The spring side of a small air cylinder must breathe about 0.7 cm³ in and out at each stroke through a 1.2 mm vent hole, and splashes or dirt should find no wider way in. This part fills the mouth of that vent: a round pocket in a polypropylene boss, 5 in diameter and 4.8 deep from the boss's face, with the vent hole in the middle of its floor. It should end flush with the face and stay in by itself under shaking, carries no pressure, stands in acid fumes, and is needed 2,000 times a year.

Polypropylene matches the boss, so both move alike with heat and resist the same fumes. A small mould makes the plug in one shot.

It is a cup, open outward, with a 0.9 floor pierced by a 1.2 hole, as wide as the vent behind it. At 4.2 long it can sit flush and still leave 0.6 clear of the pocket's floor. The walls are about as thick as the floor, so the part fills and cools evenly.

The outside is 5.1, a light press in the 5 mm pocket. Three ribs stand a further 0.1 proud and crush as the plug goes in, which takes up the scatter of two moulded sizes. The last 0.7 tapers to 4.8, so that the plug starts straight by hand.

The model, in CadQuery:

```python
"""Vent plug. A cup, open outward, with a pierced floor."""

import cadquery as cq

PLAY = 0.1  # off the radius of the tip, which slips into the pocket
GRIP = 0.1  # on the diameter of what is pressed into a bore
DRAFT = 1
RIBS, RIB_R, RIB_H = 3, 0.3, 0.15  # crush ribs; RIB_H counts from the pocket's wall
PLUG_WALL = 0.9
BEAD_LEAD = 0.7
VENT_D, VENT_HOLE = 5, 1.2
VENT_L = 4.2

ribs = (
    cq.Workplane("XY")
    .polarArray(VENT_D / 2 + RIB_H - RIB_R, 0, 360, RIBS)
    .circle(RIB_R)
    .extrude(BEAD_LEAD - VENT_L)
)
lead = cq.Workplane(
    obj=cq.Solid.makeCone(
        VENT_D / 2 - PLAY, (VENT_D + GRIP) / 2, BEAD_LEAD, pnt=cq.Vector(0, 0, -VENT_L)
    )
)
plug = (
    cq.Workplane("XY")
    .circle((VENT_D + GRIP) / 2)
    .extrude(BEAD_LEAD - VENT_L)
    .union(ribs)
    .union(lead)
    .faces(">Z")
    .workplane(origin=(0, 0, 0))
    .circle(VENT_D / 2 - PLUG_WALL)
    .cutBlind(-(VENT_L - PLUG_WALL), taper=DRAFT)
    .faces("<Z")
    .workplane(origin=(0, 0, -VENT_L))
    .hole(VENT_HOLE)
)

result = plug
```
